A warehouse robot lifts a rack on a flat aluminium plate, 444 mm wide. One of the rack's cross bars, an aluminium profile 30 mm wide with an 8 mm slot along its underside, comes down across each end of the plate, on a line 39 mm from the edge, and this part lies between them. It keeps the rack from sliding when the robot brakes at up to 2 m/s². The bar presses with at most 2.2 kN and may land 20 mm off its line. On that line the plate has sunk screws, in wells of 20 mm diameter at 155 mm and 16 mm diameter at 45 mm either side of the middle; they are tightened from above. Oil and dust are likely. Make 400 a year.

Braking at 2 m/s² asks for a friction of 2 / 9.81 = 0.2 between bar and plate. Clean, dry rubber gives about 0.6 or more, which is plenty in hand, while bare aluminium on aluminium could slip once it is oily. Nitrile rubber stands oil, but it does not grip through it: a film of oil can bring smooth rubber down to 0.2 or less. As drawn, the strip is sure to hold the rack only while it is clean. Strips and bars must therefore be wiped free of oil and dust at each daily check and after any spill, and no rack may be carried on an oily strip. The strip is cut from 2 mm sheet and glued down, which needs no further fixings.

It measures 420 × 74 mm. The width leaves 22 mm on each side of the bar, enough for one that lands 20 mm off, and the strip still ends 2 mm inside the plate's edge. Allowing for the slot and the holes, the bar presses with about 0.3 MPa, which thin sheet takes easily.

Holes of 24 and 20 mm lie over the screw wells, 4 mm larger than each, so the screws can be tightened with the strip in place. The corners are rounded to 8 mm.

CAD program (build123d, mm):

```python
"""Grip strip."""

from build123d import *

def both(*points):
    """Each point at -x and again at +x."""
    return [(side * x, y) for x, y in points for side in (-1, 1)]


PLATE = (444, 690, 12)
PAD_T = 2
ROD_X = 155
GRIP_W = 74
HEAD_SCREWS = both((45, 0))
CENTRE = ((0, 0),)


def holes(d, at=CENTRE):
    with Locations(*at):
        Circle(d / 2, mode=Mode.SUBTRACT)


with BuildPart() as strip:
    with BuildSketch():
        RectangleRounded(PLATE[0] - 24, GRIP_W, 8)
        holes(24, both((ROD_X, 0)))
        holes(20, HEAD_SCREWS)
    extrude(amount=PAD_T)

result = strip.part
```
